When a pool cleaning robot crosses a drain cover or is dragged over the pool's edge, idle rollers keep its belly from scraping. Each turns on a fixed stainless pin, 4 mm across, whose axis lies 8 mm above the belly's surface. The pocket round it is 15 mm wide and 30 mm long, and its roof is 14.5 mm above the axis. The roller must stand at least 4 mm out of the belly, yet stay off a flat floor 13 mm below it. In the worst case one roller takes 120 N, in air; otherwise it runs in chlorinated water with sand in it, and never gets grease. We need 60,000 a year.

Acetal runs on stainless steel with only water between them, and it moulds to size, so the roller needs no bush.

A diameter of 26 mm puts the tread 5 mm out of the belly and 8 mm above a flat floor, with 1.5 mm left under the pocket's roof. The width of 12 mm leaves over 1 mm on each side for sand to fall out. On the pin, 120 N / (4 x 12 mm) is 2.5 MPa on average.

The bore is 4.2 mm in the middle and opens to 4.4 mm at both ends, because the mould parts on the middle of the tread and each half needs draft. The tread is crowned by 0.3 mm for the same reason, and its edges are well rounded to ride up on a step. A groove in each face leaves a 2.4 mm web between hub and rim; solid, the roller would cool slowly and sink.

The model, in FreeCAD:

```python
"""Belly roller."""

import math
import FreeCAD as App
import Part
from FreeCAD import Vector

PIN_D = 4
ROLLER_D = 26
ROLLER_W = 12
d = ROLLER_D
width = ROLLER_W
cored = True

r, w, bore = d / 2, width / 2, PIN_D / 2 + 0.1

# rounded outer corners: tangent points and middle of the upper arc
rim = w * 0.6
slope = math.atan2(0.3, w)
t = rim * math.tan((math.pi / 2 - slope) / 2)
mid = (math.pi / 2 + slope) / 2
cx, cz = r - 0.3 - t, w - rim
side = (r - 0.3 + t * math.sin(slope), w - t * math.cos(slope))
middle = (cx + rim * math.cos(mid), cz + rim * math.sin(mid))

lower_arc = Part.Arc(
    Vector(cx, 0, -w),
    Vector(middle[0], 0, -middle[1]),
    Vector(side[0], 0, -side[1]),
).toShape()
upper_arc = Part.Arc(
    Vector(side[0], 0, side[1]),
    Vector(middle[0], 0, middle[1]),
    Vector(cx, 0, w),
).toShape()
tread = Part.makePolygon([
    Vector(side[0], 0, -side[1]),
    Vector(r, 0, 0),
    Vector(side[0], 0, side[1]),
])
inside = Part.makePolygon([
    Vector(cx, 0, w),
    Vector(bore + 0.1, 0, w),
    Vector(bore, 0, 0),
    Vector(bore + 0.1, 0, -w),
    Vector(cx, 0, -w),
])
half = Part.Face(Part.Wire([lower_arc] + tread.Edges + [upper_arc] + inside.Edges))

for k in (-1, 1) if cored else ():
    # the groove's sloping walls run on past the end of the roller
    over = 1.2
    flare = 0.2 * over / (w - 1.2)
    points = [
        Vector(u, 0, k * v)
        for u, v in (
            (bore + 2.3 - flare, w + over),
            (bore + 2.5, 1.2),
            (r - 3.4, 1.2),
            (r - 3.2 + flare, w + over),
        )
    ]
    groove = Part.Face(Part.makePolygon(points + points[:1]))
    half = half.cut(groove).Faces[0]

wheel = half.revolve(Vector(0, 0, 0), Vector(0, 0, 1), 360)

result = wheel
Part.show(result)
```
